Under a bench-top analyzer a keyboard of 388 x 150 x 31 mm over its keys and 0.75 kg is kept on a part that pulls out 220 mm for typing, when hands may rest on its front edge with 50 N. It hangs between two ball slides whose inner faces are 520 mm apart, each with M4 threads 36 and 256 mm behind the front edge and 27 mm above the bench, and passes through an opening whose top is 44 mm above the bench. A separate front plate closes its front edge, fingers must be able to reach up behind that plate from below, and 40 are needed a year.

I fold it from one 1.5 mm sheet of DC01 steel: a floor of 520 x 306 mm with walls at both sides and the back. There is no front wall, because the front plate is welded there and stiffens that edge.

The floor's underside is 8 mm above the bench and the walls are 34 mm high, so they pass the opening with 2 mm to spare.

Hands and keyboard together make about 57 N. With all of it at the front edge, each front slide screw carries 28.5 x 256 / 220 = 33 N. The drawer and its front plate weigh 2.8 kg themselves and add about 7 N, which makes 40 N, or 6.7 MPa on the sheet. Thin sheet is enough there.

A notch 102 mm wide and 20 deep in the floor's front edge admits the fingers. It works only with the keyboard pushed at least 20 mm back. On a plain floor it can slide forward to the front plate and cover all 20 mm of the notch, so I fold a tongue of the notch's own metal up at its back. This stop is 92 mm wide, stands 10 mm above the floor and holds the keyboard 21.5 mm behind the front plate. At both ends of the stop the notch is cut up to 4 mm deeper, past the bend, so that the sheet doesn't tear there. Punch and die must be narrower than the notch, because the floor runs on forward at both sides of it. Powder coating follows the welding.

The model, in build123d:

```python
"""Drawer."""

from functools import cache
from typing import NamedTuple
from build123d import *

UP = (0, 0, 1)
RIGHT = (1, 0, 0)
BACK = (0, 1, 0)
CLEAR = {3: 3.4, 4: 4.5, 5: 5.5, 6: 6.6}  # ISO 273 clearance holes
CUT = Mode.SUBTRACT
STANDING = (Align.CENTER, Align.CENTER, Align.MIN)
SKIN_T = 1.5
RETURN = 24  # width of a tray's lips; the drawer has none
ANALYZER_W = 710
GRIP_NOTCH = (102, 11)
DRAWER_X = (95, 615)
DRAWER_D = 300
DRAWER_Z = (8, 42)
KEYBOARD_STOP = (92, 10)  # folded up behind the finger notch: its width, and its height over the floor
SLIDE_Z = 27
SLIDE_MID = 6 + DRAWER_D / 2


def facing(at, way, across=None):
    """The place at a point whose z points along way."""
    return Location(Plane(at, x_dir=across, z_dir=way))


def carried(place, point):
    return tuple((place * Pos(point)).position)


def turned(place, way):
    return tuple((place * Pos(way)).position - place.position)


def about(middle, size):
    return middle - size / 2, middle + size / 2


def block(xs, ys, zs, mode=Mode.ADD):
    with Locations((min(xs), min(ys), min(zs))):
        Box(*(abs(b - a) for a, b in (xs, ys, zs)), align=Align.MIN, mode=mode)


def outline(corners):
    """A sketch through corners (u, v), or (u, v, radius) where they are rounded."""
    with BuildSketch() as sketch:
        Polygon(*[c[:2] for c in corners], align=None)
        for c in corners:
            if len(c) > 2 and c[2]:
                fillet(sketch.vertices().sort_by_distance((c[0], c[1], 0))[0], c[2])
    return sketch.sketch


def prism(axis, corners, span, mode=Mode.ADD):
    """An outline extruded along an axis; its corners are (y, z), (x, z) or (x, y)."""
    plane, way = {"X": (Plane.YZ, RIGHT), "Y": (Plane.XZ, BACK), "Z": (Plane.XY, UP)}[axis]
    extrude(Pos(Vector(way) * min(span)) * plane.location * outline(corners), amount=abs(span[1] - span[0]), dir=way, mode=mode)


def folded(axis, line, t, r, span):
    """Sheet of thickness t on the left of a line, bent with the inside radius r at each corner."""
    points = [Vector(p) for p in line]
    lefts = [Vector(a.Y - b.Y, b.X - a.X).normalized() for a, b in zip(points, points[1:])]
    near, far = [], []
    for p, a, b in zip(points, [lefts[0], *lefts], [*lefts, lefts[-1]]):
        q, turn = p + (a + b) * (t / (1 + a.dot(b))), a.cross(b).Z
        radii = (0, 0) if abs(turn) < 1e-9 else (r + t, r) if turn > 0 else (r, r + t)
        near.append((p.X, p.Y, radii[0]))
        far.append((q.X, q.Y, radii[1]))
    prism(axis, near + far[::-1], span)


def tray(length, width, t, walls, lips=""):
    """A sheet on z = 0 with walls folded up at W, E, S and N; those named in lips return inward at the top."""
    bend, gap = 2 * t, 0.5
    inset = {side: bend * (side in walls) for side in "WESN"}

    def section(low, high, size):
        start = [(RETURN, walls.get(low))] * (low in lips) + [(0, walls.get(low))] * (low in walls)
        end = [(size, walls.get(high))] * (high in walls) + [(size - RETURN, walls.get(high))] * (high in lips)
        return [*start, (0, 0), (size, 0), *end]

    with BuildPart() as pan:
        folded("Y", section("W", "E", length), t, t, (inset["S"], width - inset["N"]))
        folded("X", section("S", "N", width), t, t, (inset["W"], length - inset["E"]))
        for side, high in walls.items():  # the walls run on to close the corners
            zs = (bend + t / 2, high - (bend + t / 2) * (side in lips))
            if side in "WE":
                block((0, t) if side == "W" else (length - t, length), (0, width), zs)
            else:
                block(((t + gap) * ("W" in walls), length - (t + gap) * ("E" in walls)), (0, t) if side == "S" else (width - t, width), zs)
    return pan.part


class Screws(NamedTuple):
    """Like screws or studs of one joint: the heads bear at seats and point out, the thread begins after grip; across turns a head that isn't round."""
    kind: str
    d: float
    length: float
    grip: float
    out: tuple
    seats: list
    across: tuple = None

    def at(self, place):
        return self._replace(out=turned(place, self.out), seats=[carried(place, p) for p in self.seats], across=self.across and turned(place, self.across))

    def beyond(self, t=0):
        """The places t past the grip, looking the way that the screws go."""
        return [facing(Vector(p) - Vector(self.out) * (self.grip + t), -Vector(self.out)) for p in self.seats]

    def each(self, places):
        return [self.at(place) for place in places]


BUTTON = "ISO7380"
SUNK = "ISO10642"
SUNK_D = 2.24  # a countersunk head is 2.24 d across


def clearance(*joints, sunk=0):
    """Clearance holes; sunk: the depth of a counterbore above the seat."""
    for s in joints:
        with Locations(*[facing(p, -Vector(s.out)) for p in s.seats]):
            Cylinder(CLEAR[s.d] / 2, s.grip, align=STANDING, mode=CUT)
            if s.kind == SUNK:
                Cone(SUNK_D * s.d / 2, s.d / 2, (SUNK_D - 1) * s.d / 2, align=STANDING, mode=CUT)
        if sunk:
            with Locations(*[facing(p, s.out) for p in s.seats]):
                Cylinder(s.d + 0.25, sunk, align=STANDING, mode=CUT)


SLIDES = [Pos(DRAWER_X[0], SLIDE_MID, SLIDE_Z), Pos(DRAWER_X[1], SLIDE_MID, SLIDE_Z) * Rot(0, 180, 0)]
SLIDE_DRAWER_SCREWS = Screws(BUTTON, 4, 5, SKIN_T, RIGHT, [(SKIN_T, y, 0) for y in (-120, 100)])


@cache
def make_drawer():
    with BuildPart() as drawer:
        add(Pos(DRAWER_X[0], 0, DRAWER_Z[0]) * tray(DRAWER_X[1] - DRAWER_X[0], DRAWER_D + 6, SKIN_T, dict.fromkeys("WEN", DRAWER_Z[1] - DRAWER_Z[0])))
        left, right = about(ANALYZER_W / 2, GRIP_NOTCH[0])
        prism("Z", [(left, 0), (right, 0), (right, 24, 4), (left, 24, 4)], (DRAWER_Z[0], DRAWER_Z[0] + SKIN_T), CUT)  # 20 for the fingers, and 4 to relieve the stop's bend
        folded("X", [(20, DRAWER_Z[0] + SKIN_T + KEYBOARD_STOP[1]), (20, DRAWER_Z[0]), (26, DRAWER_Z[0])], SKIN_T, SKIN_T, about(ANALYZER_W / 2, KEYBOARD_STOP[0]))
        clearance(*SLIDE_DRAWER_SCREWS.each(SLIDES))
    return drawer.part


result = make_drawer()
```
